On a rack power strip, a flip lid keeps sleeves off each mains rocker switch. This part carries the lid. Origin: panel face at the switch's centre; x right, y up, z out; mm.

- Switch: body 10.7 x 28.2 for a cut-out of 11 x 28.5, rim 14 x 31, snap wedges 5 wide standing 0.75 proud above and below. It grips 3 at most, of which the painted panel takes 1.65.
- Panel: 2.8 holes at (-9.5, 12) and (9.5, -8); y within ±21.8.
- Lid: 25 wide, rim at z 1, top wall at y 17.3, finger tab 8 wide above z 3.7. Hinge holes 3.2 at y -15.8, z 3.5, in cheeks 1.4 thick and 21.9 apart inside; cheek ends rounded to 3.2. Its lower end, at y -15.8 by the rim and leaning in 3 degrees, lands on the stop. Its nib, 3 wide at x 8.5, reaches y 18.3 up to z 1.4, with a 30 degree ramp above.
- Hold the lid shut, release below 5 N, stop it at 100 degrees.
- 20 N on the open lid, 35 from its axis.
- -5 to 40 °C, flame-retardant, 40,000 a year.

Hinge, catch and stop go into one moulding of V0 polycarbonate, tough enough for a built-in spring. At 40,000 a year a mould pays, and openings under the pips and hook allow a straight pull.

The 1 mm plate lies under the switch's rim, which clamps it: 2.65 mm in all, within the 3 mm grip. Two 2.4 mm pegs set it square and bar fitting it upside down.

Side walls 2 mm thick stand inside the lid's cheeks and carry 3 mm pips, 1.1 mm deep in the holes. The bottom rail stops the lid 5.7 mm below the axis, so 20 N becomes 20 x 35 / 5.7 = 123 N, or 61 N a pip. That bends a pip to about 23 MPa.

The top rail is fast at its left end only. Its hook overlaps the nib by 0.6 mm. Over 12.5 mm of length and 1.8 mm of thickness, that strains the root 1.0 per cent.

The model, in CadQuery:

```python
"""Guard frame."""

import math
import cadquery as cq

T = 1.5
SWITCH_CUT = (11, 28.5)
SNAP_W, SNAP_BARB = 5, 0.6  # the switch's snap wedges: width, and reach past the cut-out
GUARD_W, PLATE, WALL = 25, 1, 1.4
LID_DRAFT, FRAME_DRAFT = 3, 1  # the lid's frosted texture wants more
LEAN = math.tan(math.radians(LID_DRAFT))
LID_Y = (-19, 17.3)
LID_OPEN = 100
PLAY, KNUCKLE_R, KNUCKLE_GAP = 0.1, 3.2, 0.3  # play all round a pip; the round end of each cheek, and its room
PIVOT_Y, PIVOT_Z = LID_Y[0] + KNUCKLE_R, KNUCKLE_R + KNUCKLE_GAP
PIP_D, PIP_IN = 3, 1.1  # the round pivot pips: diameter, and depth in the lid's holes
PIP_X = GUARD_W / 2 - WALL - (PIVOT_Z - PLATE) * LEAN + PIP_IN  # its tip
RIB_X, RIB_T, RIB_R, RIB_END = GUARD_W / 2 - WALL - 0.5, 2, 3, 14  # the frame's side walls, inside the lid
FRAME_BOTTOM, STOP_Y = -21.5, LID_Y[0] - KNUCKLE_GAP  # edges of the rail that the open lid lands on
STOP_Z = PIVOT_Z + (PIVOT_Z - PLATE) * LEAN - (PIVOT_Y - FRAME_BOTTOM) * math.tan(math.radians(LID_OPEN - 90 - LID_DRAFT))
PEGS = [(-9.5, 12), (9.5, -8)]
PEG_D = 2.4
NIB_OUT, LAND = 1, 0.4  # the lid's half of the detent
HOOK_X, HOOK_W, HOOK_IN = 8.5, 3, 0.6  # the frame's half, and how deep they catch
RAMP = 30  # of nib and hook, to the lid's way: flat enough to lift the spring without twisting its root
RAMP_RUN = 1 / math.tan(math.radians(RAMP))
HOOK_Y, HOOK_Z = LID_Y[1] + NIB_OUT - HOOK_IN, PLATE + LAND + HOOK_IN * RAMP_RUN + PLAY  # its tip
ARM_Y, ARM_T, ARM_H = LID_Y[1] + NIB_OUT + 0.2, 1.8, 3.3
ARM_ROOT, ARM_GAP = -4, 0.3


def mirrored(points):
    """Closed outline from the points of its right half."""
    return points + [(-x, y) for x, y in reversed(points)] + points[:1]


def drafted(wire, spread):
    """Solid as thick as the plate, its outline spread at the top."""
    upper = wire.offset2D(spread, "intersection")[0].moved(cq.Location((0, 0, PLATE)))
    return cq.Workplane(obj=cq.Solid.makeLoft([wire, upper]))


top, slope = ARM_Y + ARM_T, ARM_Y - HOOK_Y + 0.1

# side wall: carries the pip, stiffens the plate and keeps the shut lid from moving sideways
side = (
    cq.Workplane(origin=(RIB_X - RIB_T, PIVOT_Y - RIB_R, 0))
    .rect(RIB_T, RIB_END - PIVOT_Y + RIB_R, centered=False)
    .extrude(PIVOT_Z + RIB_R, taper=FRAME_DRAFT)
    .edges("|X and >Z")
    .fillet(RIB_R)
)
pip = (
    cq.Workplane("YZ", origin=(PIP_X, PIVOT_Y, PIVOT_Z))
    .circle(PIP_D / 2)
    .extrude(RIB_X - PIP_X - RIB_T / 2)
)
# its lead-in, on the side that the stop doesn't load
lead_in = (
    cq.Workplane("XZ", origin=(PIP_X, PIVOT_Y, PIVOT_Z))
    .polyline([(0, 0.2), (0, PIP_D / 2 + 0.1), (-PIP_IN - 0.1, PIP_D / 2 + 0.1)])
    .close()
    .extrude(PIP_D, both=True)
)
side = side.union(pip).cut(lead_in)
frame = side.union(side.mirror("YZ"))

# bottom rail, the lid's stop, on the feet of the side walls
bottom_rail = (
    cq.Workplane()
    .polyline(mirrored([
        (GUARD_W / 2, FRAME_BOTTOM), (GUARD_W / 2, STOP_Y), (RIB_X, STOP_Y),
        (RIB_X, PIVOT_Y), (RIB_X - RIB_T, PIVOT_Y), (RIB_X - RIB_T, STOP_Y),
    ]))
    .close()
    .extrude(STOP_Z, taper=FRAME_DRAFT)
)
# lower wall: ties the side walls together and closes the guard from below
lower_wall = (
    cq.Workplane(origin=(0, PIVOT_Y - WALL, 0))
    .rect(2 * RIB_X - RIB_T, WALL, centered=(True, False))
    .extrude(PIVOT_Z + RIB_R - 0.5, taper=FRAME_DRAFT)
)
frame = frame.union(bottom_rail).union(lower_wall)

# plate, notched where the lid's knuckles turn
notch = PIVOT_Y + KNUCKLE_R
outline = (
    cq.Sketch()
    .polygon(mirrored([(RIB_X, FRAME_BOTTOM), (RIB_X, notch), (GUARD_W / 2, notch), (GUARD_W / 2, top)]))
    .vertices(cq.selectors.BoxSelector((-GUARD_W, PIVOT_Y, -1), (GUARD_W, ARM_Y, 1)))
    .fillet(0.3)
    .reset()
    .push([(ARM_ROOT + GUARD_W / 2, (LID_Y[1] + ARM_Y) / 2)])  # frees the spring
    .slot(GUARD_W - (ARM_Y - LID_Y[1]), ARM_Y - LID_Y[1], mode="s")
    .reset()
)
cut_x, cut_y = SWITCH_CUT[0] / 2, SWITCH_CUT[1] / 2
snap_x, snap_y = (SNAP_W + 1) / 2, cut_y + SNAP_BARB + 0.15  # the switch's wedges pass here
opening = (
    cq.Sketch()
    .polygon(mirrored([
        (snap_x, -snap_y), (snap_x, -cut_y), (cut_x, -cut_y),
        (cut_x, cut_y), (snap_x, cut_y), (snap_x, snap_y),
    ]))
    .vertices()
    .fillet(0.3)
    .reset()
)
spread = PLATE * math.tan(math.radians(FRAME_DRAFT))
plate = drafted(outline.wires().val(), -spread).cut(drafted(opening.wires().val(), spread))
frame = frame.union(plate)

# top rail: fast at its left end, it is the spring of the detent
top_rail = (
    cq.Workplane(origin=(0, ARM_Y, 0))
    .rect(GUARD_W, ARM_T, centered=(True, False))
    .extrude(ARM_H, taper=FRAME_DRAFT)
)
# hook, with ramps both ways
hook = (
    cq.Workplane("YZ", origin=(HOOK_X, 0, 0))
    .polyline([
        (HOOK_Y, HOOK_Z), (HOOK_Y + slope, HOOK_Z - slope * RAMP_RUN), (top - 0.2, ARM_H),
        (HOOK_Y + slope, HOOK_Z + LAND + slope * RAMP_RUN), (HOOK_Y, HOOK_Z + LAND),
    ])
    .close()
    .extrude(HOOK_W / 2, both=True)
)
# the spring rises clear of the panel
clearance = (
    cq.Workplane("XZ", origin=(0, top, 0))
    .polyline([(ARM_ROOT + 1, 0), (GUARD_W, 0), (GUARD_W, ARM_GAP), (ARM_ROOT + 3, ARM_GAP)])
    .close()
    .extrude(ARM_T)
)
frame = frame.union(top_rail).union(hook).cut(clearance)

pegs = cq.Workplane().pushPoints(PEGS).circle(PEG_D / 2).extrude(-T)
frame = frame.union(pegs).edges("<Z").chamfer(0.3)

result = frame
```
